At the tail of a quadcopter one piece has to hold the video antenna and anchor the battery wires. Datum: midway between the two tail posts, at the underside of the top deck.

- Posts: 6 mm in diameter at x = ±12.3 mm, necked to 4.8 mm over their top 1.5 mm, and waisted to 4.8 mm again from 5.8 mm down. The piece drops over them before the top deck goes on, and must not rattle.
- Antenna: its axis starts 11 mm aft and 8 mm down, and leans 41° back from upright. Along the axis, a 4.8 mm ferrule ends at 0, a 3.6 mm stem runs to 8 mm, and a cone widens to a 10 mm head from 19 to 34 mm.
- The antenna pushes in along its axis, and lets go if a branch pulls it.
- Two 4 mm wires cross side by side between the posts, held by a 2.5 mm cable tie. A tug on them stops here.
- 2,000 a year; no budget for a mould.

A leaning cup, stepped bores and snap fingers in one piece would need a mould with slides. With no mould to spend, I print it in PA12 powder, which needs no supports and is springy enough for the fingers.

Two rings, 9.4 mm across and 7.7 mm high, slip over the 6 mm part of the posts with 0.15 mm a side. Each ends in an inward lip, 1.2 mm thick with a 5.0 mm bore, that hangs on the post's shoulder. The space there is 1.5 mm. A plain lip of 1.6 mm, squeezed by 0.1 mm at its nominal size, would not stop the rattle in every piece: powder printing holds about ±0.2 mm, so it could come out 1.4 mm thick and hang 0.1 mm loose. My thinner lip therefore has three pips on top, round its bore, 1 mm wide and 0.6 mm high. Lip and pips make 1.8 mm, so they reach the deck even when printed 0.2 mm short, and its screws flatten the pips. Printed 0.2 mm over, the lip itself is 1.4 mm thick and still lets the deck down onto the post.

Webs 2.4 mm wide join the rings to the cup. The antenna's cone seats in the cup, whose 1.5 mm wall surrounds the first 10 mm of the head with 0.15 mm a side. Two fingers, 2.2 mm wide, snap behind the ferrule. Their barbs slope at 45° on the holding side, so a hard pull frees the antenna.

Between the rings a saddle carries the wires, with a slot on each side for the tie. Its underside dips below the rings, so bores cut only from the rings' lower face up would leave a feather edge, 0.3 mm in the way of the 6 mm post. The bores start 0.5 mm lower and cut it off.

CAD program (build123d, mm):

```python
"""Antenna holder, the way up it is fitted; +y is aft. The brief's datum, between the posts at the top deck's underside, is at (0, 72.5, 8) here."""

import math
from build123d import *

UP = (Align.CENTER, Align.CENTER, Align.MIN)
END_POST_X, END_POST_Y = 12.3, 72.5
POST_D = 6
POST_WAIST = 4.8
LEAD_IN = 0.3
HOLDER_H, HOLDER_D, HOLDER_WEB, HOLDER_PLAY = 8, 9.4, 2.4, 0.3
LIP_T, LIP_PLAY = 1.5, 0.2  # each ring hangs by a lip on its standoff's shoulder, LIP_T under the top plate
LIP_GAP, PIPS, PIP_D, PIP_H = 0.3, 3, 1, 0.6  # the lip stays so far below the top plate, which flattens the pips on it
ANTENNA_Y, ANTENNA_LEAN = 83.5, 41
ANTENNA_D = 10
ANTENNA_FROM = 19
ANTENNA_STEM = 3.6
STEM_L = 8
CUP_D, CUP_FOOT, CUP_FROM, CUP_TO, CUP_PLAY = 13.4, 7.4, 21, 29, 0.3
FERRULE_D = 4.8
BARB = 0.45
BARB_L = 1.2
FINGER_W = 2.2
FINGER_L = 10
FINGER_SLIT = 0.8
SADDLE_W, SADDLE_T, SADDLE_TOP, LEAD_TIE_Y = 7, 2.4, 1, 71.5
BATTERY_WIRE = 4
PAIR_W = 2 * BATTERY_WIRE + 0.4
TIE_W = 2.5
TIE_T = 1


def pair(x, y):
    return [(x, y), (-x, y)]


def both_sides(half):
    """A whole outline from its corners on the +x side."""
    return [*half, *((-x, y, r) for x, y, r in reversed(half) if x)]


def rounded(points):
    """A face through corners (x, y, radius)."""
    spots, bends = [Vector(x, y) for x, y, _ in points], []
    for k, (at, (_, _, r)) in enumerate(zip(spots, points)):
        back, on = (spots[k - 1] - at).normalized(), (spots[(k + 1) % len(spots)] - at).normalized()
        half = math.radians(back.get_angle(on)) / 2
        bends.append((at + back * (r / math.tan(half)), at + (back + on).normalized() * (r / math.sin(half) - r), at + on * (r / math.tan(half)), r))
    edges = []
    for (start, middle, end, r), after in zip(bends, bends[1:] + bends[:1]):
        if r:
            edges.append(Edge.make_three_point_arc(start, middle, end))
        if (after[0] - end).length > 1e-6:
            edges.append(Edge.make_line(end, after[0]))
    face = Face(Wire(edges))
    return face if face.normal_at().Z > 0 else -face


def turned(profile):
    """A solid about z from its half section (radius, z)."""
    with BuildPart() as body:
        with BuildSketch(Plane.XZ):
            Polygon(*profile, align=None)
        revolve(axis=Axis.Z)
    return body.part


TAIL_POSTS = pair(END_POST_X, END_POST_Y)
ANTENNA_PLACE = Pos(0, ANTENNA_Y, 0) * Rot(-ANTENNA_LEAN, 0, 0)

bore, head, ring_x = (FERRULE_D + CUP_PLAY) / 2, (ANTENNA_D + CUP_PLAY) / 2, END_POST_X - HOLDER_D / 2
seat = [(r, STEM_L + (ANTENNA_FROM - STEM_L) * (2 * r - ANTENNA_STEM) / (ANTENNA_D - ANTENNA_STEM)) for r in (bore, head)]
slip, lip, ledge = (POST_D + HOLDER_PLAY) / 2, (POST_WAIST + LIP_PLAY) / 2, HOLDER_H - LIP_T
with BuildPart() as barbs:
    tip = FERRULE_D / 2 - BARB  # the holding face slopes at 45 degrees, so a pull frees the antenna
    add(turned([(tip, bore - tip), (bore, 0), (bore + 0.3, 0), (bore + 0.3, 3 * BARB_L), (bore, 3 * BARB_L), (tip, BARB_L)]))
    Box(FINGER_W, CUP_D, FINGER_L, mode=Mode.INTERSECT)
with BuildPart() as holder:
    with BuildSketch():
        with Locations(*TAIL_POSTS):
            Circle(HOLDER_D / 2)
    extrude(amount=HOLDER_H - LIP_GAP, taper=1)
    with Locations(*[(x, y, HOLDER_H - LIP_GAP) for x, y in TAIL_POSTS]):
        with PolarLocations(lip + PIP_D / 2 + 0.1, PIPS, -90):
            Cylinder(PIP_D / 2, PIP_H, align=UP)  # drawn as printed, before the top plate flattens it
    for x, y in TAIL_POSTS:
        with BuildSketch():
            SlotCenterPoint(((x + math.copysign(CUP_FOOT / 2, x)) / 2, (y + 2 + ANTENNA_Y + 2) / 2), (x, y + 2), HOLDER_WEB)
        extrude(amount=HOLDER_H - 1.5, taper=1)
    with BuildSketch(Plane.XZ.offset(-END_POST_Y)):  # saddle to which the battery lead is tied
        add(rounded(both_sides([(ring_x - 1, SADDLE_TOP - SADDLE_T, 0), (ring_x + 2, 0, 0), (ring_x + 2, 4, 0), (ring_x - 1, SADDLE_TOP, 0)])))
    extrude(amount=SADDLE_W / 2, both=True)
    with Locations(*[(x, y, 0) for x, y in pair((PAIR_W + TIE_T) / 2, LEAD_TIE_Y)]):
        Box(TIE_T + 2 * CUP_PLAY, TIE_W + 2 * CUP_PLAY, HOLDER_H, mode=Mode.SUBTRACT)
    with Locations(ANTENNA_PLACE):
        add(turned([(0, 0), (CUP_FOOT / 2, 0), (CUP_FOOT / 2, 4), (CUP_FOOT / 2 + 1.6, 12), (CUP_D / 2, CUP_FROM), (CUP_D / 2, CUP_TO), (0, CUP_TO)]))
        add(turned([(0, -6), (bore, -6), *seat, (head, CUP_TO - LEAD_IN), (head + LEAD_IN, CUP_TO), (0, CUP_TO)]), mode=Mode.SUBTRACT)
        add(barbs.part)
        with GridLocations(FINGER_W + FINGER_SLIT, 0, 2, 1):  # two fingers snap behind the antenna's ferrule
            Box(FINGER_SLIT, CUP_D, FINGER_L, align=UP, mode=Mode.SUBTRACT)
    with Locations(*[(x, y, 0) for x, y in TAIL_POSTS]):
        add(turned([(0, -0.5), (slip + LEAD_IN, -0.5), (slip + LEAD_IN, 0), (slip, LEAD_IN), (slip, ledge), (lip, ledge), (lip, HOLDER_H + 1), (0, HOLDER_H + 1)]), mode=Mode.SUBTRACT)  # from below the saddle's edge

result = holder.part
```
